Where a spraying drone's boom hangs from its support rod, we need a joint between two tubes. Both are 10 mm outside with a 1 mm wall. The boom runs level and passes straight through. The rod comes down from above, square to the boom and on the same centre, and its cut end stops on top of the boom, 5 mm above the boom's axis. Neither tube has holes here, and none should be added, since the joint's place along the boom is set at assembly. A knock at the boom's tip loads the joint with about 31 N, up or down. It must stay tight under rotor vibration and spray. The fitter should need only small hexagon keys. We make 400 a year.

Two crossing bores in one short round bar do this, so I turn it from 16 mm 6061-T6. It is 28 mm long, from 8 mm below the boom's axis to 20 mm above.

The rod's 10.1 mm bore is made on the lathe, with a chamfer at its mouth. The boom's bore, also 10.1 mm, is drilled across in a jig. That leaves walls of 2.95 mm at the sides.

An M3 set screw in the bottom, with about 3 mm of thread, pushes the boom up against the rod's end. It clamps the boom without a hole, and an upward knock goes straight from boom to rod.

A downward knock tries to pull the tee off the rod. A second M3 screw, through the side wall 14 mm above the boom's axis, grips the rod against that. Its 31 N is a small load for a tightened M3 screw. Threadlocker keeps both screws from shaking loose.

The model, in build123d:

```python
"""Rod tee."""

from build123d import *

M3 = 3
LEAD_IN = 0.5
TUBE_PLAY = 0.1
BOOM_D = 10
TEE_D, TEE_LOW, TEE_HIGH, TEE_SEAT, TEE_SCREW = 16, -8, 20, 0, 14


def turned(outline):
    """A solid of revolution about z from (radius, height) points."""
    with BuildPart() as body:
        with BuildSketch(Plane.XZ):
            with BuildLine():
                Polyline(*outline, close=True)
            make_face()
        revolve(axis=Axis.Z)
    return body.part


def rod(d, start, way, length):
    """A cylinder from a point along a direction."""
    return Solid.make_cylinder(d / 2, length, Plane(start, z_dir=way))


r, bore = TEE_D / 2, (BOOM_D + TUBE_PLAY) / 2
with BuildPart() as tee:
    add(turned([(M3 / 2, TEE_LOW), (r - LEAD_IN, TEE_LOW), (r, TEE_LOW + LEAD_IN), (r, TEE_HIGH - LEAD_IN), (r - LEAD_IN, TEE_HIGH), (bore + LEAD_IN, TEE_HIGH), (bore, TEE_HIGH - LEAD_IN), (bore, TEE_SEAT), (M3 / 2, TEE_SEAT)]))
    add([rod(2 * bore, (-r, 0, 0), (1, 0, 0), TEE_D), rod(M3, (0, 0, TEE_SCREW), (0, -1, 0), r)], mode=Mode.SUBTRACT)

result = tee.part
```
